- Joins a servo's output disc to a swinging arm in an underwater joint, and acts as the joint's journal. It must go in and out from outside.
- Datum: the disc's face, on the joint axis; heights outward.
- Disc: 8 mm centring hole, four M3 threads on a 17 mm circle at 45 degrees, and a 3 mm dowel hole on that circle at 0 degrees.
- Plain plastic bush: 25 mm bore, from height 1.5 to 8.5 mm.
- Arm: 25 mm bore, from 8.7 to 13.5 mm. On a 33 mm circle it has M3 threads at 90 and 270 degrees and a 3 mm dowel hole at 0.
- Torque 8.3 N m; radial load 231 N when stopped hard.
- The opposite, idle side of each joint uses the same piece without dowels.
- 120 a year, in fresh and salt water.

Pilot, journal and flange must share one axis, so they are turned in one chucking from 6061-T6. Anodising gives the journal a wearing surface against plastic and protects it from salt.

The 24.95 mm journal runs through both bush and arm, so one diameter bears the load and centres the arm. Bush pressure is 231 / (25 × 7) = 1.3 MPa. A 7.95 mm pilot centres the hub on the disc, and a 40 mm flange closes on the arm.

One dowel at each face fixes the angle. If the screws gave no help, the inner dowel would carry 8300 / 8.5 = 976 N, or 65 MPa on its 5 mm seat in the hub. The outer one, at 16.5 mm, would carry 503 N.

All screws enter from outside. A shallow recess seats the four that reach the disc, so the hub can be drawn out without opening the joint.

The model, in build123d:

```python
"""Hub. It is plugged in from outside, through the arm and the bush, on to the servo's horn; drawn out, it frees the servo. On the idler it has no dowels."""

import math
from collections import namedtuple
from build123d import *

Servo = namedtuple("Servo", "reach nose wide deep disc proud circle thread holes outlet sides")  # its first side has the horn, a second one the idler
BIG_SERVO = Servo(45, 13.5, 33.5, 40, 24, 2.5, 17, 3, (22, 14), -24, (1, -1))
SWING_Z = 31.2
ARM = 4.76
HUB_D = 24.95
HUB_PILOT = (8, 1.5)
HUB_BORE = 5
HUB_FLANGE = (40, 3.5)
HUB_RECESS = (24, 1)
HUB_CIRCLE = 33
DOWEL = (3, 8)
DOWEL_PROUD = 3
CLEARANCE = {2: 2.4, 2.5: 2.9, 3: 3.4, 4: 4.5}
SUNK_HEADS = {3: (6.72, 2), 4: (8.96, 2.5)}
LEAD_IN = 0.5
PRESS = 0.02
ARM_TOP = SWING_Z + ARM
SIDES = (-1, 1)  # left, right


def facing(origin, way, along=None):
    """A place whose Z points that way."""
    way = Vector(way).normalized()
    along = Vector(along or ((1, 0, 0) if abs(way.X) < 0.9 else (0, 1, 0)))
    return Plane(origin, x_dir=along - way * along.dot(way), z_dir=way).location


def polar(r, angle):
    return r * math.cos(math.radians(angle)), r * math.sin(math.radians(angle))


def cut(*shapes):
    add([s for group in shapes for s in (group if isinstance(group, list) else [group])], mode=Mode.SUBTRACT)


def turned(*corners):
    """The half section of a round piece, from diameters and heights."""
    return Face(Wire.make_polygon([(d / 2, 0, z) for d, z in corners]))


Drilled = namedtuple("Drilled", "at along d depth tap tap_depth sink ream pitch", defaults=(0, 0, 0, 0, 0))


def clear(at, along, size, depth, sunk=False):
    return Drilled(at, along, CLEARANCE[size], depth + 1, sink=SUNK_HEADS[size][0] if sunk else 0)


def reamed(at, along, size, depth):
    return Drilled(at, along, round(size - 0.2, 1), depth + 1, ream=round(size, 2))


def drill(holes):
    """Drilled holes with their points, threads and countersinks."""
    tools = []
    for h in holes:
        d = h.ream or h.d
        mouth = [(h.tap, 0), (h.tap, -h.tap_depth), (d, -h.tap_depth)] if h.tap else [(h.sink, 0), (d, (d - h.sink) / 2)] if h.sink else [(d, 0)]
        tools.append(Solid.revolve(turned((0, 0), *mouth, (d, -h.depth), (0, -h.depth - 0.3 * h.d)), 360, Axis.Z).moved(facing(h.at, -Vector(h.along))))
    cut(tools)


def disc_screws(servo):
    return [polar(servo.circle / 2, 45 + 90 * k) for k in range(4)]


def dowel_seat(servo):
    """In the face that lies on a servo's horn."""
    return reamed((servo.circle / 2, 0, 0), (0, 0, 1), DOWEL[0] - PRESS, DOWEL[1] - DOWEL_PROUD)


def horn_pilot():
    pilot, low = HUB_PILOT
    return [(pilot - 0.65, -low), (pilot - 0.05, 0.3 - low), (pilot - 0.05, 0)]


DISC_Z = BIG_SERVO.deep / 2 + BIG_SERVO.proud
HUB_LONG = ARM_TOP - DISC_Z  # as far as its flange
HUB_TOP = HUB_LONG + HUB_FLANGE[1]
FLANGE_SCREWS = [(0, side * HUB_CIRCLE / 2) for side in SIDES]
HUB_HOLES = ([clear((x, y, 0), (0, 0, 1), 3, HUB_TOP) for x, y in disc_screws(BIG_SERVO)] + [clear((x, y, HUB_TOP), (0, 0, -1), 3, HUB_FLANGE[1]) for x, y in FLANGE_SCREWS]
             + [dowel_seat(BIG_SERVO), reamed((HUB_CIRCLE / 2, 0, HUB_TOP), (0, 0, -1), DOWEL[0] - PRESS, HUB_FLANGE[1])])


def hub_outline():
    return [*horn_pilot(), (HUB_D - 2 * LEAD_IN, 0), (HUB_D, 2 * LEAD_IN), (HUB_D, HUB_LONG), (HUB_FLANGE[0], HUB_LONG), (HUB_FLANGE[0], HUB_TOP)]


def hub_recess():
    return [(HUB_RECESS[0], HUB_TOP), (HUB_RECESS[0], HUB_TOP - HUB_RECESS[1]), (HUB_BORE, HUB_TOP - HUB_RECESS[1])]


with BuildPart() as hub:
    revolve(turned((HUB_BORE, -HUB_PILOT[1]), *hub_outline(), *hub_recess()), Axis.Z)
    drill(HUB_HOLES)

result = hub.part
```
